Protect the front corners of a steel food pan on a moving robot, and hold a distance sensor in each.
- Datum: the corner of the pan's flat rim; x inward, y rearward. The part goes under the rim.
- A rubber trim covers the rim's edge. Its nose stands 5 mm outside the rim. In front it holds a stop switch, which begins 5 mm inward of the datum; at the sides it holds only the switch's leads. Obstacles must meet the trim first. The part's top lies against the trim's underside.
- The pan's wall is 14 mm inside the rim's edges, with a corner radius of 35 mm.
- Sensor: 10 mm wide, 14 mm long, 10 mm high, centred at (8, 5) and turned 15 degrees toward the pan's middle. It looks forward and needs a free view.
- A screw comes down through the rim at (20, 8.5). Below the rim it runs in a 7 mm metal sleeve.
- Knocks from chairs at 0.8 m/s; hot soup and washing-up water.
- 400 a year, half for each side.

EPDM rubber takes the knocks and stands up to hot water. The bumper is cut from 10 mm sheet, as thick as the sensor is high. Both faces are flat, so the same piece turned over serves the other corner.

Its outer edges lie 3 mm outside the rim, 2 mm behind the trim's nose, so an obstacle touches the trim first. In front that works the stop switch, except over the bumper's outer 8 mm, which the switch doesn't reach. A touch there or at the side does not stop the robot. The block reaches 30 mm along each edge. Its inner side is cut off at a slant, from 19 mm deep to 8 mm, and clears the pan's rounded wall.

The sensor's pocket is 10 mm wide, turned 15 degrees and open to the front, so nothing blocks the view. At least 4 mm of rubber remains between pocket and outer side, and nearly 4 mm between pocket and screw hole.

That hole is 7.2 mm, a slip fit on the 7 mm sleeve, which takes the screw's pull. The corners are rounded by 1 mm.

The model, in CadQuery:

```python
"""Corner bumper. The origin is its own outer corner, 3 mm outside the rim's corner both ways; x inward, y rearward."""

import cadquery as cq

trim_w = 10
bumper_leg, bumper_w, bumper_h, bumper_setback = 30, 19, 10, 2  # it stands behind the trim's nose
bumper_screw = (23, 11.5)
bumper_sleeve_d = 7
pan_sensor_at, pan_sensor_size, pan_sensor_toe = (11, 8), (10, 14), 15  # in the bumper, turned toward the middle

pan_sensor_slot = (
    cq.Workplane("XY")
    .box(pan_sensor_size[0], bumper_leg, bumper_h, centered=(True, False, False))
    .translate((0, pan_sensor_size[1] / 2 - bumper_leg, 0))
    .rotate((0, 0, 0), (0, 0, 1), pan_sensor_toe)
    .translate((*pan_sensor_at, 0))
)

bumper = (
    cq.Workplane("XY")
    .polyline([(0, 0), (bumper_leg, 0), (bumper_leg, bumper_w), (trim_w - bumper_setback, bumper_leg), (0, bumper_leg)])
    .close()
    .extrude(bumper_h)
    .edges("|Z")
    .fillet(1)
    .faces(">Z")
    .workplane(origin=(0, 0, 0))
    .moveTo(*bumper_screw)
    .hole(bumper_sleeve_d + 0.2)
    .cut(pan_sensor_slot)
)

result = bumper
```
